- One of four legs under a 130 g toy quadcopter, replaceable with a screwdriver.
- Datum, mm: axis of the fixing screw, x outward, ground z 0.
- Belly seat: flat, at z 30.7, from x −5.5 to 3.6, 6.2 wide.
- In the seat: a hole for a 1.7 x 6 self-tapping screw at x 0, and a pocket 2.1 x 2.3, 1.8 deep, centred at x −3.7.
- The foot must meet the ground about 20 outward of the screw, for a steady stance.
- Worst landing: 6.4 N upward on this leg alone, anywhere on the foot.
- Lawn, carpet and hard floors, 0 to 40 °C.
- 200,000 a year.

A landing bends the leg, because the foot stands well outside the seat. PA6 takes knocks without cracking, and at 200,000 a year it is moulded.

The leg is a channel, open toward the craft and drawn outward. Its side walls are 0.9 mm thick. It deepens from about 3.5 mm near the foot to 9 mm at the seat, as the bending moment grows. With 6.4 N at the toe, the weakest section, about 10 mm up, sees 6.4 × 12.7/3.2 = 25 MPa, which damp PA6 bears.

One screw passes a 1.5 mm plate at the top. The landing pries about the seat's outer edge and pulls the screw with 6.4 × 23.6/3.6 = 42 N. A 2.0 x 2.2 mm peg in the pocket stops the leg from turning.

The foot is 8.2 mm wide and 11.4 mm long, so that it doesn't sink into carpet or grass.

CAD program (build123d, mm):

```python
"""Leg."""

import math
from bisect import bisect
from functools import cache
from build123d import *

DRAFT = 1.0
LARGE = (1.7, 6)
CLEAR = 0.2
HIP_Z = 30.7
LEG_WIDTHS = [(0, 4.7), (14.5, 4.7), (HIP_Z, 6.2)]
LEG_PEG, LEG_PEG_TOP, LEG_PLATE, LEG_WALL = (-4.7, -2.7), HIP_Z + 1.7, 1.5, 0.9       # the screw stands at the hip
LEG_BACK = [(0, 15.8), (4.8, 15.1), (7.5, 13.8), (14.5, 9), (24, 1.3), (HIP_Z, -5.5)]      # z, x of the open edge
THIGH, SHIN, CUFF = [(14.5, 14), (HIP_Z, 3.6)], [(4.8, 18.8), (14.5, 13.4)], [(1, 22.3), (4.8, 19.8)]      # z, x of the front
FOOT_HEEL, FOOT_TOE, FOOT_WIDTH, FOOT_THICK = LEG_BACK[0][1], 27.2, 8.2, 1.4


def tan(degrees):
    return math.tan(math.radians(degrees))


def read(rows, x):
    """The row at x, on curves that pass through the given rows and never overshoot them."""
    rates = [[(v - u) / (b[0] - a[0]) for u, v in zip(a, b)] for a, b in zip(rows, rows[1:])]
    slopes = [rates[0], *([2 * p * q / (p + q) if p * q > 0 else 0 for p, q in zip(a, b)] for a, b in zip(rates, rates[1:])), rates[-1]]
    k = min(max(bisect([r[0] for r in rows], x) - 1, 0), len(rows) - 2)
    h = rows[k + 1][0] - rows[k][0]
    t = (x - rows[k][0]) / h
    return [(1 + 2 * t) * (1 - t) ** 2 * a + t * (1 - t) ** 2 * h * p + t * t * (3 - 2 * t) * b + t * t * (t - 1) * h * q
            for a, b, p, q in zip(rows[k], rows[k + 1], slopes[k], slopes[k + 1])]


def spread(start, end, count):
    return [start + (end - start) * k / (count - 1) for k in range(count)]


def inset(points, depths):
    """An anticlockwise polygon with each side moved inward by its own depth."""
    sides = []
    for a, b, depth in zip(points, points[1:] + points[:1], depths):
        n = Vector(a[1] - b[1], b[0] - a[0]).normalized()
        sides.append((n.X, n.Y, n.X * a[0] + n.Y * a[1] + depth))
    return [((c * e - f * b) / (a * e - d * b), (a * f - d * c) / (a * e - d * b)) for (a, b, c), (d, e, f) in zip(sides[-1:] + sides, sides)]


def outline(corners, radii=None, depth=0.0):
    """A closed wire through the corners, each rounded by its radius less the depth."""
    corners, spans = [Vector(c) for c in corners], []
    for a, b, c, r in zip(corners[-1:] + corners, corners, corners[1:] + corners[:1], radii or [0] * len(corners)):
        u, v = (a - b).normalized(), (c - b).normalized()
        half, r = math.radians(u.get_angle(v)) / 2, r and max(r - depth, 0.3)
        spans.append((b + u * (r / math.tan(half)), b + (u + v).normalized() * (r / math.sin(half) - r), b + v * (r / math.tan(half))) if r else (b,))
    edges = []
    for span, after in zip(spans, spans[1:] + spans[:1]):
        edges += [Edge.make_three_point_arc(*span)] if len(span) > 1 else []
        edges.append(Edge.make_line(span[-1], after[0]))
    return Wire(edges)


def post(at, d, z0, z1, draft=DRAFT):
    """A round post or pin, d across at z0 and tapering toward z1."""
    plane, length = Plane((*tuple(at)[:2], z0), z_dir=(0, 0, z1 - z0)), abs(z1 - z0)
    return Solid.make_cone(d / 2, d / 2 - length * tan(draft), length, plane) if draft else Solid.make_cylinder(d / 2, length, plane)


def pad(points, z0, z1, draft=DRAFT, radius=0.0):
    """An anticlockwise outline at z0, tapering toward z1."""
    lean = abs(z1 - z0) * tan(draft)
    return Solid.make_loft([outline([(*p, z) for p in inset(points, [d] * len(points))], [radius] * len(points), d) for z, d in ((z0, 0), (z1, lean))], True)


def rib(x, y, z0, z1, draft=DRAFT, radius=0.0):
    (x0, x1), (y0, y1) = sorted(x), sorted(y)
    return pad([(x0, y0), (x1, y0), (x1, y1), (x0, y1)], z0, z1, draft, radius)


def leg_back(z):
    return read(LEG_BACK, z)[1]


def leg_part(front, taper, depth=0.0, z0=None, z1=None):
    """A length of the leg's channel between its front line and its open edge."""
    wires, (low, high) = [], (z0 or front[0][0], z1 or front[-1][0])
    for z in spread(low, high, 6):
        x, back = read(front, z)[1], leg_back(z) - 3 * depth
        half = read(LEG_WIDTHS, z)[1] / 2 - depth
        x -= depth * 1.7
        narrow = half - (x - leg_back(z)) * tan(taper)
        wires.append(outline([(back, -half - 3 * depth * tan(taper), z), (x, -narrow, z), (x, narrow, z), (back, half + 3 * depth * tan(taper), z)], [0, 1.4, 1.4, 0], depth))
    return Solid.make_loft(wires)


def leg_channel(depth):
    return leg_part([(FOOT_THICK, 20.6), THIGH[-1]], 2.5, depth, FOOT_THICK * depth / LEG_WALL + 0.05, HIP_Z - LEG_PLATE * depth / LEG_WALL)


def leg_hole(top):
    return post((0, 0), LARGE[0] + CLEAR, HIP_Z - LEG_PLATE - 0.3, top, 0)


@cache
def make_leg():
    half = FOOT_WIDTH / 2
    with BuildPart() as leg:
        with BuildSketch():
            add(Face(outline([(FOOT_HEEL, -half), (FOOT_TOE, -half + 0.3), (FOOT_TOE, half - 0.3), (FOOT_HEEL, half)], [0.6, 3.8, 3.8, 0.6])))
        extrude(amount=FOOT_THICK)
        # The sole rises toward the toe for draft
        add(Solid.extrude(Face(outline([(FOOT_HEEL, -5, 0), (FOOT_TOE, -5, 0.12), (FOOT_TOE, -5, FOOT_THICK - 0.15), (FOOT_HEEL, -5, FOOT_THICK)])), (0, 10, 0)), mode=Mode.INTERSECT)
        add([leg_part(THIGH, 2), leg_part(SHIN, 4), leg_part(CUFF, 1.5)])
        add(leg_channel(LEG_WALL), mode=Mode.SUBTRACT)
        # The peg, and the screw's hole in the middle of the seat
        add(rib(LEG_PEG, (-1.1, 1.1), HIP_Z - 0.5, LEG_PEG_TOP, 0))
        add(leg_hole(HIP_Z + 1), mode=Mode.SUBTRACT)
    return leg.part


result = make_leg()
```
